- Inner half of a small gearmotor's housing; 20,000 a year, greased, indoors.
- Datum: output axis in the joint plane; x toward the motor, z away from the cover.
- Output shaft: 5.4, along z, turns at 200 rpm and loads this half with 4.6 N.
- Fixed gear pin: 2 mm, at (11.25, 0), ending at z = 8.2. The gear on it has its back at z = 4.
- Largest gear: radius 9.3 on the output axis, up to z = 1.
- Motor: 20 across, 15 over its flats, axis along x, front at x = 26.4, nose 6. A strap with a 4.4 x 3 window pulls it home, hooked at x = 32.5.
- Cover: sockets 1.7 wide and 2.5 deep at (-8.6, ±8.6); 2 mm tapping screws at (23.4, ±4.9) reach 4.5 past the joint.
- A flat deck bears on it at y = 11.25 or -11.25, depending on the car's side. A bracket clamps it at z = 9.3; M3 screws pass at (21.5, ±8.75).

An open shell with its features along z comes out of a simple mould, so this half is ABS with 0.6 degrees of draft. The walls are 1.25, which leaves 0.7 round the largest gear.

The floor itself is the bearing. Its hole is 5.6, and the pressure is 4.6 / (5.4 x 1.25) = 0.7 MPa, so no bush is needed.

A boss rises to z = 4.15, just short of the gear's back. It holds the pin in a snug 1.97 bore, 4 mm deep. Toward the motor a sleeve runs on to x = 38 and supports the first 11.6 mm of the can; a lug on it catches the strap.

Two tapered pegs, 2 mm long, set the halves to each other. The tapping screws cut into 1.6 holes, 6 deep. Solid corners behind the bosses back up the clamping screws. An eye with a 2.8 hole stands at the nose.

The part in FreeCAD (millimetres):

```python
"""Gear case. The inner half: it holds the gear pin, two pegs and the screws' threads, and has the eye at its nose."""

import FreeCAD as App
import Part
from FreeCAD import Vector
from math import radians, sqrt, tan

SIDES = (1, -1)  # left, right
DRAFT = 0.6
CASE_H, CASE_W, CASE_WALL, CASE_CORNER, CASE_END, SLEEVE_END = 22.5, 18.6, 1.25, 4, 26.4, 38
FIXING_X, FIXING_PITCH, FIXING_D = 21.5, 17.5, 3.1
CASE_SCREWS = [(23.4, side * 4.9) for side in SIDES]
CASE_PEGS = [(-8.6, side * 8.6) for side in SIDES]
PEG_D = 1.6
PEG_L = 2
LUG_X = 32.5
LUG_L = 2.6
LUG_W = 4
SHAFT_D = 5.4
PIN_SNUG = 1.97
GEAR_PIN_Z = -8.2
MODULE = 0.5
STAGE_PINION = 15
STAGE_TEETH = 30
CENTRES = MODULE * (STAGE_PINION + STAGE_TEETH) / 2
END_PLAY = 0.15
CROWN_Z = -4
CASE_INSIDE = CASE_W / 2 - CASE_WALL
MOTOR_D = 20
MOTOR_FLATS = 15
MOTOR_NOSE = 6
ORIGIN = Vector(0, 0, 0)
X_AXIS, Y_AXIS, Z_AXIS = Vector(1, 0, 0), Vector(0, 1, 0), Vector(0, 0, 1)


def two_flats(d, flats):
    """A circle in the YZ plane, cut to two flats across z."""
    r, h = d / 2, flats / 2
    w = sqrt(r * r - h * h)
    return Part.Face(Part.Wire([
        Part.makeLine(Vector(0, -w, -h), Vector(0, w, -h)),
        Part.Arc(Vector(0, w, -h), Vector(0, r, 0), Vector(0, w, h)).toShape(),
        Part.makeLine(Vector(0, w, h), Vector(0, -w, h)),
        Part.Arc(Vector(0, -w, h), Vector(0, -r, 0), Vector(0, -w, -h)).toShape(),
    ]))


def drafted_block(low, high, height):
    """A block between two rectangles, each given by its ends along x and half its width."""
    (low_x0, low_x1, low_y), (high_x0, high_x1, high_y) = low, high
    block = Part.makeWedge(low_x0, 0, -low_y, -high_y, high_x0, low_x1, height, low_y, high_y, high_x1)
    block.rotate(ORIGIN, X_AXIS, 90)
    return block


def drafted_case(inset, height):
    """The case's plan, inset and raised from z = 0, with two round corners at the nose."""
    x0, x1 = inset - CASE_H / 2, CASE_END - inset
    y = CASE_H / 2 - inset
    r = CASE_CORNER - inset
    t = height * tan(radians(DRAFT))
    body = drafted_block((x0 + r, x1, y), (x0 + r, x1 - t, y - t), height)
    parts = [drafted_block((x0, x0 + r, y - r), (x0 + t, x0 + r, y - r), height)]
    for centre_y, angle in ((y - r, 90), (r - y, 180)):
        centre = Vector(x0 + r, centre_y, 0)
        corner = Part.makeCone(r, r - t, height, centre, Z_AXIS, 90)
        corner.rotate(centre, Z_AXIS, angle)
        parts.append(corner)
    return body.multiFuse(parts).removeSplitter().Solids[0]


def motor_pocket(grow, start, end):
    """The motor's section, grown, above the parting and between two places along x."""
    section = two_flats(MOTOR_D + 2 * grow, MOTOR_FLATS + 2 * grow)
    section.translate(Vector(start, 0, 0))
    pocket = section.extrude(Vector(end - start, 0, 0))
    return pocket.common(Part.makeBox(end - start + 2, 40, 20, Vector(start - 1, -20, 0)))


def case_half():
    """What both halves share: open at z = 0, the floor above, with the motor's sleeve and a lug for the strap."""
    fixings = [(FIXING_X, s * FIXING_PITCH / 2) for s in SIDES]
    room = drafted_case(CASE_WALL, CASE_INSIDE)
    for places, r in ((fixings, 2.7), (CASE_SCREWS, 2), (CASE_PEGS, 1.7)):
        for x, y in places:
            room = room.cut(Part.makeCone(r, r + 0.1, CASE_INSIDE, Vector(x, y, 0)))
    # the corners behind the bosses are filled
    for (x0, y0), (x1, y1) in zip(fixings, CASE_SCREWS):
        points = [(x0, y0), (x1, y1), (CASE_END, y1), (CASE_END, y0 * 1.3), (x0, y0 * 1.3), (x0, y0)]
        corner = Part.Face(Part.makePolygon([Vector(x, y, 0) for x, y in points]))
        room = room.cut(corner.extrude(Vector(0, 0, CASE_INSIDE)))

    half = drafted_case(0, CASE_W / 2)
    half = half.makeFillet(0.5, [e for e in half.Edges if e.CenterOfMass.z > CASE_W / 2 - 0.01])
    half = half.fuse(motor_pocket(CASE_WALL - 0.1, CASE_END - 0.5, SLEEVE_END)).removeSplitter()
    beyond = Part.makeBox(10, 40, 30, Vector(SLEEVE_END, -20, -10))
    beyond.rotate(ORIGIN, Y_AXIS, -DRAFT)
    half = half.cut(beyond)

    # the motor bears on the upper edge of its drafted seat
    seat = Part.makeBox(5, 40, 30, Vector(-5, -20, -15))
    seat.rotate(ORIGIN, Y_AXIS, DRAFT)
    seat.translate(Vector(CASE_END, 0, MOTOR_FLATS / 2))
    half = half.cut(motor_pocket(0.05, CASE_END - 1, SLEEVE_END).cut(seat))
    half = half.cut(room)
    half = half.cut(Part.makeCylinder(MOTOR_NOSE / 2 + 0.05, 4 * CASE_WALL,
                                      Vector(CASE_END - 2 * CASE_WALL, 0, 0), X_AXIS))
    half = half.fuse(Part.makeBox(LUG_L, LUG_W, 1.6,
                                  Vector(LUG_X - LUG_L / 2, -LUG_W / 2, MOTOR_FLATS / 2 + 1)))
    for x, y in fixings:
        half = half.cut(Part.makeCone(FIXING_D / 2 + 0.1, FIXING_D / 2, CASE_W / 2, Vector(x, y, 0)))
    half = half.cut(Part.makeCylinder(SHAFT_D / 2 + 0.1, CASE_W, Vector(0, 0, -CASE_W / 2)))
    return half.removeSplitter()


boss_top = END_PLAY - CROWN_Z
case = case_half()
pin_place = Vector(CENTRES, 0, boss_top)
case = case.fuse(Part.makeCone(2, 2.1, CASE_INSIDE - boss_top, pin_place)).removeSplitter()
case = case.cut(Part.makeCylinder(PIN_SNUG / 2, -GEAR_PIN_Z - boss_top, pin_place))
sink_r = PIN_SNUG / 2 + 0.3
case = case.cut(Part.makeCone(sink_r, 0, sink_r, pin_place))

eye_h = 2.4
eye_draft = eye_h * tan(radians(DRAFT))
eye_x0, eye_x1 = -CASE_H / 2 - 5, -CASE_H / 2 + 0.5
eye = drafted_block((eye_x0, eye_x1, 2.5), (eye_x0 + eye_draft, eye_x1 - eye_draft, 2.5 - eye_draft), eye_h)
eye = eye.cut(Part.makeCone(1.4, 1.4 + eye_draft, eye_h, Vector(-CASE_H / 2 - 2.5, 0, 0)))
case = case.fuse(eye).removeSplitter()

for x, y in CASE_PEGS:
    case = case.fuse(Part.makeCone(PEG_D / 2 - 0.15, PEG_D / 2, PEG_L, Vector(x, y, -PEG_L)))
for x, y in CASE_SCREWS:
    case = case.cut(Part.makeCylinder(0.8, 6, Vector(x, y, 0)))

result = case.removeSplitter()
Part.show(result)
```
